- Links a toy robot's torso to its boot. One shape for left and right.
- Datum: middle of the hip socket, leg hanging straight down.
- Torso: spherical socket for a 7 mm ball, pressed on with about 43 N. Its opening passes a stem up to 4.1 mm thick, 80° forward, 30° back, 45° out and 10° in.
- Boot: knee axis 12.5 mm below the datum, running across. Round recess 11.2 mm in diameter and 4.5 wide, with a tapered pivot up to 4.0 mm thick.
- A rubber ring, 6 × 1.5, presses one side of whatever turns there with about 31 N; the other side rubs on a flat cheek.
- The recess ends are cut to stop a 3.8 mm stem at 64° and 70°.
- Must bear 0.34 N m at either joint's end of travel.
- Indoors, damp hands; 400,000 a year.

The stem can't grow past its openings, so strength has to come from the material. It tapers from 3.8 mm to 3.55 mm where it meets the knee disc. There 0.34 N m gives 32 × 340 / (π × 3.55³) = 77 MPa, too much for plain damp nylon but within reach of PA6 with 30% glass.

The mould opens across the leg. The ball is cored from both sides down to a 1.4 mm web, which avoids a thick lump that would sink and lose its roundness. The knee disc is 10.8 mm in diameter and 4.4 thick, with a 4.2 mm bore that opens slightly to both faces.

The gate is under the disc, far from the stem. A flat 0.5 mm deep sinks its mark, so a stub 0.5 mm proud still clears the recess as the knee turns.

The model, in CadQuery:

```python
"""Thigh. About the hip ball's middle."""

import math
import cadquery as cq

THIGH = 12.5
PLAY = 0.1
LEAD_IN = 0.3
DRAFT = 1.5
HIP_BALL = 7
HIP_STEM = 3.8
DISC_D = 10.8
DISC_T = 4.4
KNEE_PIN = 4
DISC_FLAT = 0.5  # sinks the gate's mark under the disc, clear of the boot


def tan(degrees):
    return math.tan(math.radians(degrees))


r, t, bore = DISC_D / 2, DISC_T / 2, KNEE_PIN / 2 + PLAY

disc = (
    cq.Workplane("XY", origin=(0, 0, -THIGH))
    .polyline([
        (-t, bore + LEAD_IN), (-t, r - 0.06), (0, r), (t, r - 0.06), (t, bore + LEAD_IN),
        (t - LEAD_IN, bore + 0.04), (0, bore), (LEAD_IN - t, bore + 0.04),
    ])
    .close()
    .revolve(360, (0, 0, 0), (1, 0, 0))
    .edges("%CIRCLE")
    .edges(cq.selectors.RadiusNthSelector(-2))
    .fillet(0.3)
)

thigh = (
    cq.Workplane("YZ")
    .sphere(HIP_BALL / 2)
    .union(cq.Workplane("XY").circle(HIP_STEM / 2).extrude(-THIGH + r - 1))
    .union(disc)
)

flat = DISC_FLAT - THIGH - r
thigh = thigh.cut(
    cq.Workplane("XZ")
    .polyline([(-3, flat - 2), (-3, flat + 3 * tan(DRAFT)), (0, flat), (3, flat + 3 * tan(DRAFT)), (3, flat - 2)])
    .close()
    .extrude(r, both=True)
)

start, end = HIP_BALL / 2 + 1, 0.7
for way in (1, -1):  # the ball is cored from both sides
    core = cq.Solid.makeCone(
        2.2 / 2, 2.2 / 2 - (start - end) * tan(2), start - end,
        cq.Vector(way * start, 0, 0), cq.Vector(-way, 0, 0),
    )
    thigh = thigh.cut(cq.Workplane(obj=core))

result = thigh
```
